- Upper half of a pool cleaner's sealed motor box, under 3.5 m of water. Datum: pump axis, z above the floor.
- Tray below: joint at z 46, flange 280 x 94 mm, O-ring line 261 x 74 mm. Sixteen 3.5 mm screws at (±26, ±78, ±130; ±43.2) and (±136.5; ±20.5); 3.6 mm pegs at ±(104, 43.2).
- Pump motor, 57 x 90 mm, pressed up from below: face z 127, pilot 22 x 1.5 mm, two 4.2 mm holes at x ±19, 8 mm shaft upward, 0.5 N m peak.
- Two gearmotors, 37 x 80 mm: axes along x at z 69.2, faces at x ±112, pilot 12 x 8 mm, 3 N m at stall. Their brackets hang at z 80.2 on 3.5 mm screws at (±103, ±25.5). A 3 mm cross pin goes into each shaft from above at x ±131.5.
- Shaft seals 8 x 22 x 7 mm; the drives' outer faces at x ±128. Pinion bushes, 25 mm, enter from outside.
- Pump cowl: foot z 141, three 2.9 mm screws on radius 24.5 mm.
- Supply socket M16 x 1.5 at x 52, z 70, rear.
- Filter above from z 95, with an opening about the pump axis, 88 mm wide at z 98 and 82 mm at z 138; chassis walls at x ±141.
- 30,000 a year.

Leaks are the main risk, so the housing is one PP-GF30 injection moulding with as few openings as the shafts and socket allow.

A low box covers the gearmotors, and a round tower covers the pump motor. Walls are 2.8 mm; on the 68 mm wide roof, 0.034 MPa gives about 0.034 x 68²/(2 x 2.8²) = 10 MPa. The top stays at z 92.8, under the filter.

The pump motor needs no screws through the wall. It is pressed against the tower's roof, where a recess takes its pilot and two pins its torque: 0.5 N m over 38 mm is 13 N each. The bracket screws and cowl screws end in blind holes.

At each end a neck holds gearmotor pilot, seal and pinion bush in one bore. One mould pin forms all three seats, so they are in line. Gussets stiffen the end walls above the flange, and a window outside the seal lets the cross pin in.

One peg hole is a slot, to absorb moulding scatter. The socket's boss is drilled and tapped after moulding.

The model, in FreeCAD:

```python
"""Motor housing. No screw passes its wall: the pump motor stands on the tray's cradle, and a pilot and two pins hold it in the tower."""

import math
import FreeCAD as App
import Part
from FreeCAD import Vector

WALL = 2.6
DRAFT = 0.6
PILOT = {2.9: 2.3, 3.5: 2.7, 4.2: 3.3}  # cored holes for thread-forming screws
CORNER = 1.2
ROOT = 0.5
SIDES = (-1, 1)
HALF_TURNS = (180, 0)  # for the left and the right side
WHEELBASE = 305
AXLE_Z = 42
BUSH_D = 25
BUSH_FLANGE = 2
MODULE = 2
PINION_TEETH = 18
IDLER_TEETH = 27
GEAR_TEETH = 33
GEAR_X = 151
IDLER_Y = [MODULE * ((PINION_TEETH + IDLER_TEETH) / 2 + k * IDLER_TEETH) for k in range(2)]
GEAR_REACH = MODULE * (IDLER_TEETH + GEAR_TEETH) / 2
GEAR_SLOPE = math.degrees(math.acos((WHEELBASE / 2 - IDLER_Y[1]) / GEAR_REACH))
DRIVE_Z = AXLE_Z + GEAR_REACH * math.sin(math.radians(GEAR_SLOPE))
PINION_BUSH_X = GEAR_X - 1 - BUSH_FLANGE
DRIVE_PIN_X = 131.5
JOINT_Z = 46
FLANGE_X = 140
FLANGE_Y = 47
FLANGE_T = 5
BLOCK_WALL = 2.8
HOOD_X, HOOD_Y, HOOD_TOP = 117.4, 34, 90
FLANGE_LINE, GUSSET_Y = 43.2, 29
BLOCK_SCREWS = [(x, s * FLANGE_LINE) for x in (-130, -78, -26, 26, 78, 130) for s in SIDES] + [(sx * 136.5, sy * 20.5) for sx in SIDES for sy in SIDES]
BLOCK_PEGS, BLOCK_PEG_D, BLOCK_PEG_SLOT, FLANGE_HOLE_D = [(s * 104, s * FLANGE_LINE) for s in SIDES], 3.6, 1.2, 4.3  # one peg stands in a hole, the other in a slot that points at it
SEAL_D = 22
SEAL_W = 7
SEAL_FACE_X = 128
PUMP_D = 57
PUMP_FACE_Z = 127
PUMP_PILOT = 22
PUMP_PCD = 38
PUMP_PIN_D = 4
TOWER_TOP = 130.5
PUMP_HOLES = [(s * PUMP_PCD / 2, 0) for s in SIDES]
NECK_TOP = TOWER_TOP + SEAL_W + 0.5
GEARMOTOR_PILOT = (12, 8)
MOUNT_Z = DRIVE_Z + 11
MOUNT_SCREWS = [(103, s * 25.5) for s in SIDES]
INLET_SOCKET_AT = (52, 70)
INLET_SOCKET_Y = 41.6
INLET_THREAD = 16
COWL_FOOT_Z = 141
COWL_SCREW_R = 24.5
COWL_ANGLES = (90, 210, 330)
DOWEL_D = 3

ORIGIN = Vector(0, 0, 0)
Z_AXIS = Vector(0, 0, 1)
XZ = App.Placement(ORIGIN, App.Rotation(Vector(1, 0, 0), 90)).toMatrix()  # x, y, z become x, z, -y
YZ = App.Placement(ORIGIN, App.Rotation(Vector(1, 1, 1), 120)).toMatrix()  # x, y, z become y, z, x


def tan(degrees):
    return math.tan(math.radians(degrees))


def polar(radius, degrees):
    return radius * math.cos(math.radians(degrees)), radius * math.sin(math.radians(degrees))


def both_sides(shape):
    return [shape.rotated(ORIGIN, Z_AXIS, turn) for turn in HALF_TURNS]


def outline(plan, inset=0.0, z=0.0):
    """A closed wire round a plan (x0, x1, y0, y1, radius), moved inward by inset."""
    x0, x1, y0, y1, r = plan
    x0, x1, y0, y1 = x0 + inset, x1 - inset, y0 + inset, y1 - inset
    if not r:
        return Part.makePolygon([Vector(x, y, z) for x, y in ((x0, y0), (x1, y0), (x1, y1), (x0, y1), (x0, y0))])
    r -= inset
    m = r * (1 - math.sqrt(0.5))
    points = [Vector(x, y, z) for x, y in (
        (x0, y0 + r), (x0 + m, y0 + m), (x0 + r, y0),
        (x1 - r, y0), (x1 - m, y0 + m), (x1, y0 + r),
        (x1, y1 - r), (x1 - m, y1 - m), (x1 - r, y1),
        (x0 + r, y1), (x0 + m, y1 - m), (x0, y1 - r),
    )]
    edges = []
    for k in range(0, 12, 3):
        edges.append(Part.Arc(points[k], points[k + 1], points[k + 2]).toShape())
        edges.append(Part.makeLine(points[k + 2], points[(k + 3) % 12]))
    return Part.Wire(edges)


def rect(width, depth, radius=0, at=(0, 0)):
    return at[0] - width / 2, at[0] + width / 2, at[1] - depth / 2, at[1] + depth / 2, radius


def prism(plan, z0, z1, draft=0.0, inset=0.0):
    """An outline drawn from z0 to z1; it narrows on the way by the draft angle."""
    if not draft:
        return Part.Face(outline(plan, inset, z0)).extrude(Vector(0, 0, z1 - z0))
    return Part.makeLoft([outline(plan, inset, z0), outline(plan, inset + abs(z1 - z0) * tan(draft), z1)], True, True)


def turned(profile):
    """An outline (radius, z) revolved about z."""
    points = [Vector(r, 0, z) for r, z in profile]
    return Part.Face(Part.makePolygon(points + points[:1])).revolve(ORIGIN, Z_AXIS, 360)


def rod(d, z0, z1, draft=0.0, at=(0, 0)):
    height, base = abs(z1 - z0), Vector(at[0], at[1], min(z0, z1))
    if not draft:
        return Part.makeCylinder(d / 2, height, base)
    wide, narrow = d / 2, d / 2 - height * tan(draft)
    if z1 > z0:
        return Part.makeCone(wide, narrow, height, base)
    return Part.makeCone(narrow, wide, height, base)


def slot(d, longer, z0, z1):
    """A rod that is drawn out along x."""
    return prism(rect(d + longer, d, d / 2 - 0.1), z0, z1) if longer else rod(d, z0, z1)


def pilot(screw, mouth, floor, at=(0, 0)):
    """The cored hole for a thread-forming screw, with its lead-in."""
    r, way = PILOT[screw] / 2, math.copysign(1, floor - mouth)
    hole = turned([(0, mouth), (r + 0.45, mouth), (r + 0.05, mouth + 0.5 * way), (r + 0.05 - abs(floor - mouth) * tan(DRAFT), floor), (0, floor)])
    return hole.translated(Vector(at[0], at[1], 0))


def inside_corners(part, longer=0):
    """The edges along which two faces meet in a sharp inside corner: all that are longer than that."""
    solid = part.Solids[0]
    corners = []
    for edge in part.Edges:
        if edge.Length <= longer:
            continue
        faces = part.ancestorsOfType(edge, Part.Face)
        if len(faces) != 2:
            continue
        first, last = edge.ParameterRange
        middle = edge.valueAt((first + last) / 2)
        a, b = [face.normalAt(*face.Surface.parameter(middle)) for face in faces]
        # beside an inside corner, the way along one normal and against the other leads into the material
        if a.cross(b).Length > 0.7 and solid.isInside(middle + (a - b) * 0.02, 1e-4, False):
            corners.append(edge)
    return corners


def top_rounded(solid, radius):
    top = max(v.Z for v in solid.Vertexes)
    return solid.makeFillet(radius, [e for e in solid.Edges if e.CenterOfMass.z > top - 0.01])


HOOD_PLAN = rect(2 * HOOD_X, 2 * HOOD_Y, 5)
FLANGE_PLAN = rect(2 * FLANGE_X, 2 * FLANGE_Y, 5)


def hood(wall):
    """The room over the motors, or with a wall the housing's outside."""
    tower_top = TOWER_TOP if wall else PUMP_FACE_Z
    box = prism(HOOD_PLAN, JOINT_Z, HOOD_TOP + wall, 1, -wall)
    tower = rod(PUMP_D + 2.4 + 2 * wall, HOOD_TOP, tower_top, 1)
    return top_rounded(box, CORNER + wall / 4).fuse(top_rounded(tower, CORNER + wall / 4))


def seal_seat(bore):
    return turned([(0, 0), (SEAL_D / 2 + 0.5, 0), (SEAL_D / 2, -0.6), (SEAL_D / 2, -SEAL_W), (bore / 2, -SEAL_W), (bore / 2, -12), (0, -12)])


def neck_bore():
    """One pin of the mould forms the seats of the gearmotor's pilot, the seal and the pinion's bush, so that they are in line."""
    mouth, pilot_d = FLANGE_X, GEARMOTOR_PILOT[0] + 0.05
    bush = rod(BUSH_D, PINION_BUSH_X, SEAL_FACE_X, DRAFT).fuse(rod(BUSH_D + 0.8, mouth, mouth - 0.6, 45))
    pin = bush.fuse(seal_seat(pilot_d).translated(Vector(0, 0, SEAL_FACE_X)))
    return pin.transformed(YZ).translated(Vector(0, 0, DRIVE_Z))


def pin_window():
    """The drive shaft's cross pin is pressed in through it."""
    return rod(DOWEL_D + 1.6, DRIVE_Z, DRIVE_Z + BUSH_D, at=(DRIVE_PIN_X, 0))


socket_hole = INLET_THREAD

top = JOINT_Z + FLANGE_T
gusset_side = [(HOOD_X + 1, top - 1), (FLANGE_X - 1, top - 1), (FLANGE_X - 1, top + 2), (HOOD_X + 1, top + 24), (HOOD_X + 1, top - 1)]
gusset = Part.Face(Part.makePolygon([Vector(x, -FLANGE_Y, z) for x, z in gusset_side])).extrude(Vector(0, 2 * FLANGE_Y, 0))

housing = hood(BLOCK_WALL)
housing = housing.fuse(prism(FLANGE_PLAN, JOINT_Z, top, 1))
housing = housing.fuse(rod(SEAL_D + 6, TOWER_TOP, NECK_TOP, 1))
housing = housing.fuse(both_sides(rod(BUSH_D + 2 * WALL, HOOD_X + 1, FLANGE_X, DRAFT, (0, DRIVE_Z)).transformed(YZ)))
housing = housing.fuse(rod(INLET_THREAD + 6, -HOOD_Y - 1, -INLET_SOCKET_Y, 1, INLET_SOCKET_AT).transformed(XZ))
housing = housing.removeSplitter()
housing = housing.makeFillet(CORNER, inside_corners(housing))

# the gussets and the cowl's feet have the same fillet at their roots
gussets = []
for s in SIDES:
    gussets += both_sides(gusset.common(prism(rect(400, 2.4, at=(0, s * GUSSET_Y)), top - 1, top + 24, DRAFT)))
cowl_feet = [polar(COWL_SCREW_R, a) for a in COWL_ANGLES]
housing = housing.fuse(gussets + [rod(6.4, TOWER_TOP, COWL_FOOT_Z, 1, at) for at in cowl_feet]).removeSplitter()
housing = housing.makeFillet(ROOT, inside_corners(housing, longer=10))

housing = housing.fuse(both_sides(prism((-1.4, 1.4, top - 2, DRIVE_Z, 0), HOOD_X + 1, FLANGE_X - 1, DRAFT).transformed(YZ)))

# the gearmotors' mounts and the pump's pins are left standing in the room
mounts = [(s * x, y) for x, y in MOUNT_SCREWS for s in SIDES]
room = hood(0).cut([rod(7.4, HOOD_TOP, MOUNT_Z, 1, at) for at in mounts])
mount_roots = [e for e in room.Edges if any(e.CenterOfMass.distanceToPoint(Vector(x, y, HOOD_TOP)) < 0.01 for x, y in mounts)]
room = room.makeFillet(ROOT, mount_roots)
for at in PUMP_HOLES:
    room = room.cut(rod(PUMP_PIN_D, PUMP_FACE_Z, PUMP_FACE_Z - 3.5, 1, at))
    room = room.cut(rod(PUMP_PIN_D - 0.12, PUMP_FACE_Z - 3.5, PUMP_FACE_Z - 4.5, 30, at))

housing = housing.cut(room)
housing = housing.cut(rod(socket_hole, 1 - HOOD_Y, -INLET_SOCKET_Y, at=INLET_SOCKET_AT).transformed(XZ))
housing = housing.cut([pilot(3.5, MOUNT_Z, HOOD_TOP - 0.5, at) for at in mounts])
housing = housing.cut([pilot(2.9, COWL_FOOT_Z, TOWER_TOP + 1, at) for at in cowl_feet])
housing = housing.cut(seal_seat(10).translated(Vector(0, 0, NECK_TOP)))
housing = housing.cut(rod(PUMP_PILOT + 0.1, PUMP_FACE_Z, PUMP_FACE_Z + 1.7))
housing = housing.cut(both_sides(neck_bore()))
housing = housing.cut(both_sides(pin_window()))
housing = housing.cut([rod(FLANGE_HOLE_D, JOINT_Z, top, at=at) for at in BLOCK_SCREWS])
for (x, y), longer in zip(BLOCK_PEGS, (BLOCK_PEG_SLOT, 0)):
    hole = slot(BLOCK_PEG_D + 0.1, longer, JOINT_Z, top)
    housing = housing.cut(hole.rotated(ORIGIN, Z_AXIS, math.degrees(math.atan2(y, x))).translated(Vector(x, y, 0)))

result = housing
Part.show(result)
```
